- Covers the top of a spinning spray disc and passes liquid down to it.
- Datum: the flat lower end of the atomiser's housing, a round neck of 34 mm. The neck is 9 mm high; above it the housing widens.
- Four liquid outlets open in that face, 3.5 mm wide, on a radius of 13.5 mm at 45° to the screws.
- Two M3 screws, 8 mm either side of the axis, come up from below into the motor and may hold this part too.
- A 6 mm shaft passes through the middle.
- Disc: 80 mm across, up to 12,000 rpm. Its hub, under 12 mm wide, begins 7 mm below the datum; its vanes reach up to 13.2 mm below it, between radii of 19 and 37 mm.
- Spray must leave the disc's rim freely.
- Pesticides and daily washing.
- 800 a year.

Acetal resists water and most spray liquids, and the part is a thin body of revolution with holes along its axis. It can be moulded in a plain two-part tool without slides.

A collar reaches 7 mm up the neck and centres the hood. Its bore widens slightly upward so that it releases and slips on easily. The 2.2 mm floor lies against the neck's end and repeats the four liquid holes, so liquid falls at 13.5 mm radius, outside the hub and inside the vanes. The two motor screws clamp the floor, so the hood needs none of its own. An 8 mm hole clears the shaft.

From there the hood flares to 87 mm and ends 12.5 mm below the datum. That is 0.7 mm above the vanes. It stays above the disc's rim, so nothing stands in the way of the spray.

CAD program (FreeCAD, mm):

```python
"""Atomiser hood. z points up along the shaft; the datum, the neck's lower end, lies at z = -260."""

import math
import FreeCAD as App
import Part
from FreeCAD import Vector


def polar(r, a):
    return r * math.cos(math.radians(a)), r * math.sin(math.radians(a))


def turned(profile):
    """Revolves (r, z) or (r, z, corner radius) about z."""
    corners = []
    for a, p, b in zip(profile[-1:] + profile[:-1], profile, profile[1:] + profile[:1]):
        here = Vector(p[0], 0, p[1])
        if len(p) < 3:
            corners.append((here, None, here))
            continue
        back = (Vector(a[0], 0, a[1]) - here).normalize()
        on = (Vector(b[0], 0, b[1]) - here).normalize()
        half = back.getAngle(on) / 2
        run = p[2] / math.tan(half)
        middle = here + (back + on).normalize() * (p[2] / math.sin(half) - p[2])
        corners.append((here + back * run, middle, here + on * run))
    edges = []
    for (start, middle, end), after in zip(corners, corners[1:] + corners[:1]):
        if middle is not None:
            edges.append(Part.Arc(start, middle, end).toShape())
        edges.append(Part.LineSegment(end, after[0]).toShape())
    return Part.Face(Part.Wire(edges)).revolve(Vector(0, 0, 0), Vector(0, 0, 1), 360)


NECK_BOTTOM = -260
NECK_D = 34
HOOD_D = 87
HOOD_TOP = -258
HOOD_BOTTOM = -272.5
SPRAY_MOTOR_SCREWS, SPRAY_MOTOR_SEAT = [(0, 8), (0, -8)], NECK_BOTTOM - 2.2
SPRAY_HOLES = [*((*polar(13.5, 45 + 90 * k), 3.5) for k in range(4)), *((x, y, 3.4) for x, y in SPRAY_MOTOR_SCREWS)]  # for the liquid and the screws
HOOD = [
    (4, NECK_BOTTOM),
    (NECK_D / 2 + 0.15, NECK_BOTTOM, 0.4),
    (NECK_D / 2 + 0.3, HOOD_TOP + 5),
    (NECK_D / 2 + 2.1, HOOD_TOP + 5),
    (NECK_D / 2 + 2.3, HOOD_TOP - 1.6, 1),
    (33, HOOD_TOP - 4, 3),
    (HOOD_D / 2 - 0.02, HOOD_BOTTOM + 1.2),
    (HOOD_D / 2, HOOD_BOTTOM),
    (HOOD_D / 2 - 2.5, HOOD_BOTTOM),
    (31.8, HOOD_TOP - 5.8, 2),
    (NECK_D / 2 + 2, SPRAY_MOTOR_SEAT),
    (4, SPRAY_MOTOR_SEAT),
]


def make_atomiser_hood():
    hood = turned(HOOD)
    for x, y, d in SPRAY_HOLES:
        hood = hood.cut(Part.makeCylinder(d / 2, NECK_BOTTOM - SPRAY_MOTOR_SEAT, Vector(x, y, SPRAY_MOTOR_SEAT)))
    return hood


result = make_atomiser_hood()
Part.show(result)
```
